- Driven wheel of a toy's swivelling wheel unit. It takes its torque from an upright shaft and passes it to its tyre and, through the axle, to a second wheel.
- Datum: the point where axle and upright shaft cross; x runs along the axle.
- Axle: 2 mm steel, knurled, with a 3.2 mm shoulder that ends at x 3.2.
- Mating bevel gear on the shaft: 12 teeth, module 0.8, 20°, ratio 1:1 at 90°, cone apex at the datum.
- Tyre: 17 mm outside, 3 mm wide, centred at x 7.3; its bore is 13 mm when fitted, with a groove 0.4 mm deep round the middle.
- The axle's bearing begins at x 9.5.
- Torque: 12 N mm when the tyres slip, 84 N mm if everything is held and the motor stalls. 212 rpm, floor dust.
- 200,000 a year.

Between the bevel teeth and the tyre there is hardly any room: the teeth end at x 5.5 and the tyre begins at 5.8. A separate gear would have no hub, so gear and wheel are one moulding. The teeth decide the material, acetal.

The 12 mitre teeth run from x 3.2 to 5.5 and are backed by the wheel's web. At stall they carry about 84 / 4.3 = 20 N; in normal use, when the tyres slip first, about 3 N.

The 1.92 mm bore, 6 mm long, is pressed over the knurl until the toe meets the axle's shoulder, which sets the mesh. The hub ends 0.15 mm short of the bearing.

The wheel is dished from outside to a 1.5 mm web and a rim of 1.2 to 1.3 mm, the same all round, so that it stays round. The gear's body round the bore is thicker, up to 2.8 mm, and cools last. A bead 0.4 mm high round the rim's middle keeps the tyre on.

The part in CadQuery (millimetres):

```python
"""Drive wheel. The axle, x in the brief, runs along Z here; the origin is the brief's datum."""

from math import acos, atan, cos, pi, radians, sin, sqrt, tan
import cadquery as cq

DRAFT = 0.6  # bosses, ribs and bores
LEAD_IN = 0.3
TIGHT = 1.92
WHEEL_X = 7.3
TYRE_W = 3
RIM_R = 6.5
RIM_BEAD = [(RIM_R, -0.8), (RIM_R + 0.4, -0.3), (RIM_R + 0.4, 0.3), (RIM_R, 0.8)]  # keeps the tyre on
BEARING_X = 9.5
BEVEL_MODULE = 0.8
BEVEL_TEETH = 12
BEVEL_TOE = 3.2
BEVEL_BACK = 5.5
BEVEL_R = 5.2
BACKLASH = 0.06


def slope(angle):
    return tan(radians(angle))


def turned(*profile):
    """A body of revolution about Z through (radius, height) corners."""
    return cq.Workplane("XZ").polyline(profile).close().revolve(360, (0, 0, 0), (0, 1, 0))


def boss(d, root, tip, draft=DRAFT):
    """A round boss: d at its tip, and wider by the draft toward its root."""
    return turned((0, root), (d / 2 + abs(tip - root) * slope(draft), root), (d / 2, tip), (0, tip))


def bore(d, mouth, end):
    """A pin hole, d at its end, with a lead-in at its mouth."""
    way, r = LEAD_IN if end > mouth else -LEAD_IN, d / 2
    return turned((0, mouth), (r + LEAD_IN, mouth), (r, mouth + way), (r, end), (0, end))


def flank(teeth, module, shift, radii):
    """(radius, half angle of the tooth) along an involute flank of 20 degrees."""
    pitch, involute = module * teeth / 2, lambda angle: tan(angle) - angle
    base = pitch * cos(radians(20))
    half = (module * (pi / 2 + 2 * shift * slope(20)) - BACKLASH) / (2 * pitch) + involute(radians(20))
    return [(r, half - involute(acos(min(base / r, 1)))) for r in radii]


def toothed(z, teeth, points):
    """The outline at height z of a ring of teeth, the first on +X, from (radius, half angle) at the root, at the foot of the flank, on it, and at the tip."""

    def at(k, point, side):
        angle = 2 * pi * k / teeth + side * point[1]
        return point[0] * cos(angle), point[0] * sin(angle)

    root, foot, middle, tip = points
    ring = cq.Workplane("XY", origin=(0, 0, z)).moveTo(*at(0, root, -1))
    for k in range(teeth):
        if k > 0:
            ring = ring.lineTo(*at(k, root, -1))
        ring = (
            ring.lineTo(*at(k, foot, -1))
            .threePointArc(at(k, middle, -1), at(k, tip, -1))
            .lineTo(*at(k, tip, 1))
            .threePointArc(at(k, middle, 1), at(k, foot, 1))
            .lineTo(*at(k, root, 1))
        )
    return ring.close().val()


def bevel_teeth():
    """A mitre gear about Z, with the apex of its cone at the origin; the flanks are those of its back cone's spur gear."""
    cone = BEVEL_MODULE * BEVEL_TEETH / sqrt(2)
    virtual = BEVEL_TEETH * sqrt(2)
    foot, tip = cone * cos(radians(20)), cone + BEVEL_MODULE
    points = flank(virtual, BEVEL_MODULE, 0, (cone - 1.25 * BEVEL_MODULE, foot, (foot + tip) / 2, tip))
    outlines = [
        toothed(z, BEVEL_TEETH, [(z * tan(pi / 4 + atan(r / cone - 1)), half * sqrt(2)) for r, half in points])
        for z in (BEVEL_TOE, BEVEL_BACK)
    ]
    gear = cq.Workplane(obj=cq.Solid.makeLoft(outlines, True))
    return gear.intersect(boss(2 * BEVEL_R, BEVEL_BACK, BEVEL_TOE))


def wheel(hub):
    """A dished wheel about Z, at its place from the axle's middle; its hub reaches in to hub."""
    inner, outer, end = WHEEL_X - TYRE_W / 2, WHEEL_X + TYRE_W / 2, BEARING_X - 0.15
    rim = [(RIM_R, inner), *((r, WHEEL_X + z) for r, z in RIM_BEAD), (RIM_R, outer - LEAD_IN), (RIM_R - LEAD_IN, outer), (RIM_R - 1.2, outer)]
    return turned((0, hub), (2.1, hub), (2.25, inner), *rim, (RIM_R - 1.3, inner + 1.2), (2.25, inner + 1.2), (2.15, end), (0, end))


result = (
    wheel(BEVEL_BACK)
    .union(boss(2 * BEVEL_R + 0.1, WHEEL_X - TYRE_W / 2, BEVEL_BACK))
    .union(bevel_teeth())
    .cut(bore(TIGHT, BEVEL_TOE, BEARING_X))
)
```
